- Closes the vented end of an air cylinder that pulls on its rod side. Datum: cylinder axis.
- Barrel: 100 mm bore, 110 mm outside. It must be centred and bear squarely.
- Four M8 tie rods, at 45 mm to each side and 45 mm up and down, clamp the barrel; their nuts sit behind this part.
- A valve with a G1/4 thread, 9 mm long, screws in from behind on the axis.
- The cylinder stands on a floor 60 mm below the axis. M8 screws from below hold it, 25 mm either side of the middle and 10 mm behind the barrel's end.
- It slides through a square tube 124 mm wide inside.
- Load: 2.8 kN when the piston stands against it through a rubber ring.
- Clean air, indoors; 60 a year.

The centring and the bearing face matter most, so I turn both in one chucking. An 8 mm spigot, 99.92 mm across, enters the bore with 0.08 mm of play, and the 20 mm flange behind it carries the barrel. The G1/4 thread runs through on the same axis. No seal groove is needed, as this end breathes, and traps air only for a moment if the load is lost.

The flange is then milled to 120 mm square, which passes the 124 mm tube and puts its lower face on the floor. The blank is 160 mm bar. A full square would measure 170 mm over its corners, so these stay slightly rounded, where nothing bears.

Plain 9 mm holes pass the tie rods. The piston adds 700 N at most to each rod. The two M8 threads for the floor screws sit in the middle of the 20 mm edge, with 6 mm of metal on each side. 6061-T6 is light and cuts easily.

CAD program (OpenSCAD, mm):

```openscad
// Rear cap. z runs along the cylinder's axis from the cap's back face toward the barrel, and y is up.

$fn = 192;
eps = 0.01;

G1_4 = 13.16;
M8 = 8;
PITCH = 1.25;
TAP_DRILL = 6.8;
CLEAR = 9;
BORE = 100;
CAP_W = 120;
CAP_BAR = 160;
TIE_AT = 45;
CAP_FOOT = 25;
REAR_CAP_T = 20;
REAR_SPIGOT = 8;
SPIGOT_PLAY = 0.08;

spigot = (BORE - SPIGOT_PLAY) / 2;
top = REAR_CAP_T + REAR_SPIGOT;

// A hole that goes in against z; a blind one ends in the drill's point.
module drill(diameter, depth, point = false) {
    tip = depth + (point ? diameter / 2 * tan(31) : 0);
    rotate_extrude()
        polygon([[0, eps], [diameter / 2, eps], [diameter / 2, -depth], [0, -tip]]);
}

// Blind tapped hole, drilled three pitches deeper than the thread.
module tap(size, depth) {
    drill(size, depth);
    drill(TAP_DRILL, depth + ceil(3 * PITCH), point = true);
}

difference() {
    intersection() {
        rotate_extrude()
            polygon([
                [G1_4 / 2, 0],
                [CAP_BAR / 2, 0],
                [CAP_BAR / 2, REAR_CAP_T],
                [spigot, REAR_CAP_T],
                [spigot, top - 1],
                [spigot - 1, top],
                [G1_4 / 2, top]
            ]);
        cube([CAP_W, CAP_W, 3 * top], center = true);
    }

    for (x = [-TIE_AT, TIE_AT], y = [-TIE_AT, TIE_AT])
        translate([x, y, REAR_CAP_T])
            drill(CLEAR, REAR_CAP_T + eps);

    for (s = [-1, 1])
        translate([s * CAP_FOOT, -CAP_W / 2, REAR_CAP_T / 2])
            rotate([90, 0, 0])
                tap(M8, 16);
}
```
